A T-shaped 915 MHz dipole, 84 mm across and 2 g, sits on top of a drone's body near the nose. Design what holds it there.

Datum: a point on the body's top line, where the skin's radius is 61 mm; distances run along the skin, forward toward the nose.
- The body narrows forward, its skin leaning about 6° here. A seam between two shells crosses 7 mm forward of the datum.
- The only fixing is an M2.5 thread 17 mm forward, 2.2 mm under the skin.
- The dipole's feed is a block 8 mm wide, 8.5 mm long and 6 mm high, centred over the datum. The arms, up to 4.6 mm thick, leave its sides 3 mm above its base and must not touch the body.
- A 1.8 mm coax, with a U.FL plug on its end, leaves the feed's rear and continues along the skin from 30 mm behind the datum.
- Loads are only wind and handling. Make 100 a year.

There is one screw, ahead of the aerial, and a coax that must get from the feed down to the skin behind it. I make a slim saddle, about 50 mm long, that does both and spans the shells' seam. It is sintered in PA12, which lets its underside follow the tapering round body, and the plastic does not screen the aerial.

The feed block sits in a pocket 8.8 mm long and 4 mm above the skin, so the arms pass nearly 5 mm clear of the body. A low lip in front and a 3.8 mm shoulder behind place the block while the glue sets.

Behind the shoulder a 2.2 mm channel slopes down to the skin and is open underneath, so the coax can be laid along it from below. Its plug has to get there first: the coax runs from above the pocket's floor to under the shoulder, and with an unbroken floor the two would close a ring round it only 2.2 mm wide, while a U.FL plug is about 3 mm across. So the pocket's floor has an opening 3.6 mm wide, from the shoulder 5 mm forward and right through to the underside. The plug drops through it, and 2.4 mm of floor stays on each side.

At the front the mount thins to a tongue, where the screw's head sits in a flat-bottomed seat 1.4 mm above the skin.

The part in CadQuery (millimetres):

```python
"""Aerial mount, where it sits on the drone: z (the heights below) runs forward along the body's axis from the tail, -y is up, and the datum is on the skin at z = 575."""

import math
import cadquery as cq

HULL = [(0, 45.5), (24, 54.5), (45, 60.3), (75, 64.5), (113, 67.2), (150, 69), (195, 70), (380, 70), (430, 69.4), (474, 68),
        (530, 64.8), (582, 60.3), (617, 54.8), (651, 47.8), (686, 39.4), (720, 29.9), (730, 26.4)]  # height, radius
SPOT_D = 5.2
FLANGE = 1.6
BED = 0.05
CLEAR = {2: 2.4, 2.2: 2.6, 2.5: 2.9, 3: 3.4}  # clearance holes
T_AERIAL_Z, T_SCREW_Z, T_MOUNT_END, T_STAND = 575, 592, 545, 4
COAX_D = 1.8


def hull_r(z):
    """The hull's radius at a height, on a curve through HULL that never overshoots."""
    rates = [(b[1] - a[1]) / (b[0] - a[0]) for a, b in zip(HULL, HULL[1:])]
    slopes = [rates[0], *(2 * p * q / (p + q) if p * q > 0 else 0 for p, q in zip(rates, rates[1:])), 1.15 * rates[-1]]
    k = min(max(sum(row[0] <= z for row in HULL) - 1, 0), len(rates) - 1)
    (z0, a), (z1, b) = HULL[k], HULL[k + 1]
    t, h = (z - z0) / (z1 - z0), z1 - z0
    return (1 + 2 * t) * (1 - t) ** 2 * a + t * (1 - t) ** 2 * h * slopes[k] + t * t * (3 - 2 * t) * b + t * t * (t - 1) * h * slopes[k + 1]


def hull_slope(z):
    return 50 * (hull_r(z + 0.01) - hull_r(z - 0.01))


def on_hull(z):
    """A plane on the skin, its z outward and its y toward the nose."""
    return cq.Plane((0, -hull_r(z), z), (1, 0, 0), (0, -1, -hull_slope(z)))


def bore(plane, d, z0, z1):
    """A cylinder from z0 to z1 along the plane's normal."""
    return cq.Workplane(plane).workplane(offset=z0).circle(d / 2).extrude(z1 - z0)


def hull(z0, z1, inset=0.0):
    """The solid hull between two heights, so far under the skin."""
    heights = [z0, *(z for z, r in HULL if z0 + 2 < z < z1 - 2), z1]
    knots = [(hull_r(z) - inset * math.hypot(1, hull_slope(z)), z) for z in heights]
    outline = cq.Workplane("YZ").moveTo(0, z0).lineTo(*knots[0])
    for a, b in zip(knots, knots[1:]):
        third = math.dist(a, b) / 3
        way_a, way_b = (cq.Vector(hull_slope(z), 1).normalized() * third for z in (a[1], b[1]))
        outline = outline.bezier(
            [a, (a[0] + way_a.x, a[1] + way_a.y), (b[0] - way_b.x, b[1] - way_b.y), b])
    return outline.lineTo(0, z1).close().revolve(360, (0, 0), (0, 1))


skin = on_hull(T_AERIAL_Z)
T_SCREW = on_hull(T_SCREW_Z)
BOOT = [on_hull(T_MOUNT_END).toWorldCoords((0, 0, 1.1)), skin.toWorldCoords((0, -4.25, T_STAND + 1.6))]  # the coax inside the mount

top, end = T_SCREW_Z - T_AERIAL_Z, T_MOUNT_END - T_AERIAL_Z
mount = (
    cq.Workplane(skin).workplane(offset=-3)
    .polyline([(-3.4, top), (-3.4, 4.5), (-4.2, 4.5), (-4.2, -5), (-2, end),
               (2, end), (4.2, -5), (4.2, 4.5), (3.4, 4.5), (3.4, top)]).close()
    .extrude(7 + T_STAND)
)
mount = mount.union(
    cq.Workplane(skin).workplane(offset=-3).moveTo(0, top).circle(3.7).extrude(7 + T_STAND)
)
side = (
    cq.Workplane(cq.Plane(skin.origin, skin.yDir, skin.xDir))
    .polyline([(top + 5, -4), (top + 5, 1.4), (top - 5, 2.2), (4.4, T_STAND + 1), (4.4, T_STAND),
               (-4.4, T_STAND), (-4.4, T_STAND + 3.8), (end - 1, 2.6), (end - 1, -4)]).close()
    .extrude(6, both=True)
)
mount = mount.intersect(side).cut(hull(535, 605, -BED))

run, half = BOOT[1] - BOOT[0], COAX_D / 2 + 0.2  # the coax's channel, open underneath
channel = (
    cq.Workplane(cq.Plane(BOOT[0], (1, 0, 0), run)).workplane(offset=-2)
    .moveTo(-half, 9).lineTo(-half, 0)
    .threePointArc((0, -half), (half, 0))
    .lineTo(half, 9).close()
    .extrude(run.Length + 2.3)
)
pocket = (  # the coax's plug drops through the pocket's floor
    cq.Workplane(skin).workplane(offset=-1)
    .moveTo(0, -1.9).rect(3.6, 5)
    .extrude(T_STAND + 2)
)
mount = (
    mount.cut(channel)
    .cut(pocket)
    .cut(bore(T_SCREW, SPOT_D, FLANGE - 0.2, 5))
    .cut(bore(T_SCREW, CLEAR[2.5], -1, 3))
)

result = mount
```
